An expander module is a flat steel box that plugs downward into a server, drawn in by a lever at each upper end. One long side of the box is open for assembly and needs closing.

Datum: y = 0 at the module's mid-length, z from the chassis underside, in mm.

- The box's end walls reach y = ±155.6 between z = 18 and 144. Its top is at z = 162, over y = ±122.
- Partitions stand at y = ±156. One millimetre of thickness is free outside the box.
- Six 4 mm pins cross the box: lever pivots at (±143, 162), lever stops at (±139.6, 148) and spacers at (±147, 24).
- The connector takes 150 N in or out, shared by two levers. When the open levers pull the module out, they pry on their stops, which raises each pivot's load to about 300 N, up and outward. This side carries half.
- 4,000 a year.

With 1 mm of room the lid is a flat sheet of 1 mm galvanised steel, laser-cut with no bends. It covers the end walls out to y = ±155.6, which leaves 0.4 mm to the partitions.

The pivots lie level with the box's top, so the lid rises there in two ears to z = 167. Between the ears its edge is flush with the box at z = 162.

All six holes are 4.3 mm, so the pins' shoulders pass through the lid and their heads hold it; no other fastener is needed. When the module is pulled out, up to 150 N presses on an ear. Above the hole 2.85 mm of sheet remains, so even straight up the shear is only 150 / (2 x 2.85 x 1) = 26 MPa. Bearing on the pin is 150 / (4 x 1) = 38 MPa. Thicker sheet would gain nothing.

CAD program (FreeCAD, mm):

```python
"""Module lid."""

import FreeCAD as App
import Part
from FreeCAD import Vector
from math import cos, radians, sin

T = 1
SHOULDER_D, SHOULDER_HOLE = 4, 4.3  # the pins' shoulders, and their holes in the lid
SIDES = (1, -1)
MODULE_W = 25
MODULE_L = 311.2
MODULE_Z = (16, 162)
LEVER_Y = 143
LEVER_OPEN = 70
TOE = (15.5, 6)
LEVER_STOP = (12 * cos(radians(LEVER_OPEN)) - (TOE[1] + SHOULDER_D / 2) * sin(radians(LEVER_OPEN)) + LEVER_Y,
              -12 * sin(radians(LEVER_OPEN)) - (TOE[1] + SHOULDER_D / 2) * cos(radians(LEVER_OPEN)) + MODULE_Z[1])
MODULE_PINS = [(s * y, z) for y, z in ((LEVER_Y, MODULE_Z[1]), LEVER_STOP, (147, 24)) for s in SIDES]


def mirrored(half):
    return half + [(-u, v) for u, v in reversed(half) if u]


top, end = MODULE_Z[1], MODULE_L / 2 - 2 * T
outline = mirrored([
    (MODULE_L / 2, MODULE_Z[0]),
    (MODULE_L / 2, 146),
    (end, 146),
    (end, top + 5),
    (126, top + 5),
    (126, top),
])

x = MODULE_W / 2 - T
profile = Part.makePolygon([Vector(x, y, z) for y, z in outline + outline[:1]])
lid = Part.Face(profile).extrude(Vector(T, 0, 0))
holes = [Part.makeCylinder(SHOULDER_HOLE / 2, 3 * T, Vector(x - T, y, z), Vector(1, 0, 0))
         for y, z in MODULE_PINS]
lid = lid.cut(holes)

result = lid
Part.show(result)
```
